- Sits in the hub of a printed nylon propeller, drives and centres it, and takes the clamping force so that no nylon is squeezed by it.
- Heights run inboard from the face of the nut's washer, which is 15 across with a 5.3 hole; on right-handed propellers a collar 20 across with a 5.5 hole takes its place.
- Inside: a split collet with a 1:5 cone, 8.6 across at 2 and 11 at 14. It can close only above 5.5.
- Outside: the hub, 26 across, reaches from the washer to 11. Its socket will be printed to suit this piece, to about 0.2 mm.
- A fixed ring lies at 13.8.
- The nut pulls with 1,500 N. Peak torque is 0.67 N m, peak thrust 117 N.
- Sea water; 140 a year.

A printed socket is too coarse to centre a propeller by its driving faces, so the two jobs are split. A hexagon, 14 across flats, drives the hub, and a turned spigot of 12 centres it. The hub's inner web lies between the hexagon's shoulder, at 4.3, and the washer. Its round hole must be drawn at 11.7, not at 12.1 as now, and reamed to 12.1 after printing, as a printed one would centre no better than the hexagon's socket; that leaves the reamer 0.2 to 0.6 to cut.

The web is 4 thick, printed to 0.2. On a spigot just as long it can stand proud of the steel, and 0.1 too much is enough for the nylon to take the nut's whole pull, creep and slacken the clamp. So the spigot is 4.3 long; that leaves the web 0.1 to 0.5 of play, and the washer always meets the spigot first. The web must stay at 4, and not be drawn up to the shoulder.

Hexagon bar of 316 gives the drive without milling. The spigot is turned first, then the cone is bored with the spigot held in a collet, so both share one axis.

The cone runs from 9.6 at height 7 to 10.8 at 13, wholly on the length where the collet can close. Below it the bore stays at 9.6, clear of the collet. The nut's pull spreads the sleeve with about 31 MPa; at the mouth, where the wall is 1.6, that makes 31 × 5.4 / 1.6 = 105 MPa. The top ends 0.8 short of the fixed ring.

CAD program (FreeCAD, mm):

```python
"""Cone sleeve. z runs inboard; the face of the nut's washer, height 0 in the brief, lies at z = -47."""

import math
import FreeCAD as App
import Part
from FreeCAD import Vector

NUT_SEAT = -47
COLLET_TOP = -33


def polar(r, degrees):
    return r * math.cos(math.radians(degrees)), r * math.sin(math.radians(degrees))


COLLET_D = 11
COLLET_TAPER = 1 / 5
# The shoulder leaves the hub's web, 4 thick, 0.3 of play, so that the washer meets the spigot first
SLEEVE_HEX, SLEEVE_D, SLEEVE_SHOULDER, SLEEVE_CONE = 14, 12, -42.7, (-40, -34)  # the cone bears on the slit length only


def on_cone(z):
    return COLLET_D - COLLET_TAPER * (COLLET_TOP - z), z


def hexagon(across, z):
    points = [Vector(*polar(across / math.sqrt(3), 60 * k), z) for k in range(6)]
    return Part.Face(Part.makePolygon(points + points[:1]))


(throat, low), (mouth, high) = (on_cone(z) for z in SLEEVE_CONE)

body = hexagon(SLEEVE_HEX, SLEEVE_SHOULDER).extrude(Vector(0, 0, high - SLEEVE_SHOULDER))

spigot = Part.makeCylinder(SLEEVE_D / 2, SLEEVE_SHOULDER - NUT_SEAT, Vector(0, 0, NUT_SEAT))
spigot = spigot.makeChamfer(0.3, [e for e in spigot.Edges if e.BoundBox.ZMax < NUT_SEAT + 0.01])

bore = Part.makeCylinder(throat / 2, low - NUT_SEAT, Vector(0, 0, NUT_SEAT))
taper = Part.makeCone(throat / 2, mouth / 2, high - low, Vector(0, 0, low))

sleeve = body.fuse(spigot).removeSplitter()
sleeve = sleeve.cut(bore).cut(taper).removeSplitter()

result = sleeve
Part.show(result)
```
